This part covers the outside and top of a truck's right leg, over the cables and a switch.

- **Datum:** floor, truck's centreline, steering axis. x runs forward, y outward to the right, z up.
- **Leg channel:** back face at y = 491, z = 98 to 238, from x = 220. It carries the leg's bending by itself.
- **Body side wall:** outer face at y = 470, from x = 126 to beyond 220.
- **Leg's solid tip:** begins at x = 1,400; top at z = 238, outside at y = 566.
- **Load wheel:** 215 mm diameter, axis at x = 1,469, z = 107.5, reaching out to y = 575.
- **Switch plug:** 16 mm thick, 92 mm long, from a round 22 mm head at x = 765, z = 188, pointing forward and 35° down; axis at y = 566.5.
- **Contact edge:** rubber face at y = 586; the leg must stay 15 mm behind it.
- **Loads:** pallet knocks, and a foot at 1 kN.
- **Rear corner:** must not catch on things when the truck turns.
- **Quantity:** 150 a year.

The channel carries the leg, so the shell only has to close it and take knocks. One bend in 6 mm S235 gives both the side and the top, with no weld along the exposed corner. The inner radius is 8 mm.

The outside lies at y = 568, which leaves 18 mm to the rubber's face. The top is flush with the channel at z = 238. It reaches in to the channel's back at y = 491, and behind the channel's end to the side wall at 470, so both edges can be welded.

At the rear the corner is cut off on a slant, from the wall at x = 126 right through the bend to the outside at x = 205.9. It lies flush with the plate that closes the leg's end, whose edge meets the shell's inside at x = 201. A slant that stopped at y = 553, short of the bend, could be cut wholly in the flat blank, but the last 15 mm out to y = 568 would end square, a shoulder that can catch. So this end is ground back along the slant after bending. At the front an arc of 113 mm radius about the wheel's axis leaves 5.5 mm round the tyre.

The plug's axis lies almost in the shell's outer face, so it needs an opening. A slot 24 mm wide, on the same 35° slope, lets it lie half sunk with 4 mm on each side, and 1 mm round its head.

The part in CadQuery (millimetres):

```python
"""Right leg shell. Here y runs to the left, so the part lies at negative y."""

import math
import cadquery as cq

wall_y = (455, 470)
body_rear = 126
bulkhead_x = (170, 220)
leg_z = (98, 238)
leg_y = 568
channel_y = (440, 491)
shell_t = 6
shell_bend = 8
shell_end = 1400
leg_chamfer_x = 195
wheel_x = 1469
wheel_d = 215
wheel_arch = 113
switch_at, switch_plug = (765, 188), (92, 35)  # its plug: how long, how far it hangs
switch_slot = 24

wheel_z = wheel_d / 2
shell_inside = leg_y - shell_t
plug_angle = math.radians(switch_plug[1])
plug_middle = (
    switch_at[0] + switch_plug[0] / 2 * math.cos(plug_angle),
    switch_at[1] - switch_plug[0] / 2 * math.sin(plug_angle),
)

# the bent sheet: an upright side and a flat top
shell = (
    cq.Workplane("YZ", origin=(body_rear, 0, 0))
    .polyline([
        (-leg_y, leg_z[0]),
        (-shell_inside, leg_z[0]),
        (-shell_inside, leg_z[1] - shell_t),
        (-wall_y[1], leg_z[1] - shell_t),
        (-wall_y[1], leg_z[1]),
        (-leg_y, leg_z[1]),
    ])
    .close()
    .extrude(shell_end - body_rear)
)
shell = shell.edges("|X and <Y and >Z").fillet(shell_bend + shell_t)
inner_bend = ((body_rear + shell_end) / 2, -shell_inside, leg_z[1] - shell_t)
shell = shell.edges(cq.selectors.NearestToPointSelector(inner_bend)).fillet(shell_bend)

# along the leg's end plate, and on past the outside; ground after bending
slant_x = 2 * (leg_chamfer_x + shell_t - body_rear)
slant_y = 2 * (shell_inside - wall_y[1])
rear_corner = (
    cq.Workplane("XY")
    .polyline([
        (body_rear, -wall_y[1]),
        (body_rear + slant_x, -wall_y[1] - slant_y),
        (body_rear, -wall_y[1] - slant_y),
    ])
    .close()
    .extrude(leg_z[1])
)
channel = cq.Workplane("XY", origin=(bulkhead_x[1] - 1, -channel_y[1], 0)).box(
    shell_end - bulkhead_x[1] + 1, channel_y[1] - wall_y[1], leg_z[1], centered=False
)
shell = shell.cut(rear_corner).cut(channel)

side = cq.Workplane("XZ", origin=(0, -shell_inside, 0))
arch = side.moveTo(wheel_x, wheel_z).circle(wheel_arch).extrude(shell_t)

# the reach switch's plug lies half sunk in it
plug_slot = (
    side.moveTo(*plug_middle)
    .slot2D(switch_plug[0] + switch_slot, switch_slot, -switch_plug[1])
    .extrude(shell_t)
)

result = shell.cut(arch).cut(plug_slot)
```
